An oven door has a hot inner plate, up to 280 °C, and a painted outer pan. This part fills the space between them and holds back the heat.

All sizes in mm; x from the middle, z up from the cavity's lower face.

- Cavity: 423 x 121, 15.4 deep.
- Two panes, 152 x 52, pass through at x 0, z 88.
- Spacer posts, 12 across: x ±92 and ±135 at z 88; x ±80 and ±135 at z 40.
- Handle screws at x ±64, z 40, each on a pad 9 wide and 14 high.
- Support feet, 25 wide and 50 high, centred at x ±174.8, z 38.
- It goes in from behind, over the posts already in place, and carries no load.
- 2,000 needed yearly.

Nothing loads the part, so insulation and heat resistance decide: ceramic fibre board, 15 mm thick, which leaves 0.4 before the hot plate. It is routed from flat board, with no tool of its own. A 6 mm cutter sets the least inside radius at 3; the rectangular openings have 3.5.

The outline is 421 x 119, with 1 mm free on each side. The pane opening is 153 x 53, close round the glass so that little heat passes beside it. The feet get 2 mm all round.

Posts pass through 17 mm holes, 2.5 mm clear, so the soft board drops over all of them without tearing. Each handle screw is only 16 mm from a post. Two such holes would overlap there and leave ragged points, so one slot 17 wide takes both.

The part in OpenSCAD (millimetres):

```openscad
// Door pad. The cavity's lower face, z 0 in the brief, lies at z = 42 here; the pad's front lies on the outer pan at y = 1.

$fn = 96;

SIDES = [1, -1];
WIDTH = 425;
CASE_T = 1;
SILL_Z = 40;
NOSE_Z = 165;
DOOR_GAP = 1;
DOOR_H = NOSE_Z - SILL_Z - 2 * DOOR_GAP;
DOOR_Z = (NOSE_Z + SILL_Z) / 2;
WINDOW_W = 140;
WINDOW_H = 40;
WINDOW_Z = 130;
PAD_T = 15;
PANE_LAP = 6;
PANE_R = 3;
POST_ROOM = 17;
POST_X = 135;
PANE_POST_X = 92;
HANDLE_POST_X = 80;  // shares a slot with the handle screw
HANDLE_PITCH = 128;  // M4 at 128, the furniture standard
HANDLE_Z = 82;
ARM_FOOT = 25;
ARM_FOOT_H = 50;
SLIDE_X = 200;
SLIDE_Z = 80;
SLIDE_DEEP = 12.7;
ARM_X = SLIDE_X - SLIDE_DEEP;

// The posts that get a round hole each, as (x, z)
BUSH_SEATS = [
    for (p = [[PANE_POST_X, WINDOW_Z], [POST_X, WINDOW_Z], [POST_X, HANDLE_Z]], s = SIDES)
        [s * p[0], p[1]]
];

module rounded_rectangle(w, h, r) {
    offset(r = r)
        square([w - 2 * r, h - 2 * r], center = true);
}

// Sketches read as (x, z); the extrusion goes to the front.
module front_extrude(y, amount) {
    translate([0, y, 0])
        rotate([90, 0, 0])
            linear_extrude(height = amount)
                children();
}

module pad() {
    front_extrude(CASE_T + PAD_T, PAD_T)
        difference() {
            translate([0, DOOR_Z])
                rounded_rectangle(WIDTH - 4 * CASE_T, DOOR_H - 4 * CASE_T, 2);

            translate([0, WINDOW_Z])
                rounded_rectangle(WINDOW_W + 2 * PANE_LAP + 1, WINDOW_H + 2 * PANE_LAP + 1, PANE_R + 0.5);

            for (s = SIDES) {
                translate([s * (ARM_X - ARM_FOOT / 2), SLIDE_Z])
                    rounded_rectangle(ARM_FOOT + 4, ARM_FOOT_H + 4, PANE_R + 0.5);

                hull()
                    for (x = [HANDLE_PITCH / 2, HANDLE_POST_X])
                        translate([s * x, HANDLE_Z])
                            circle(d = POST_ROOM);
            }

            for (p = BUSH_SEATS)
                translate(p)
                    circle(d = POST_ROOM);
        }
}

pad();
```
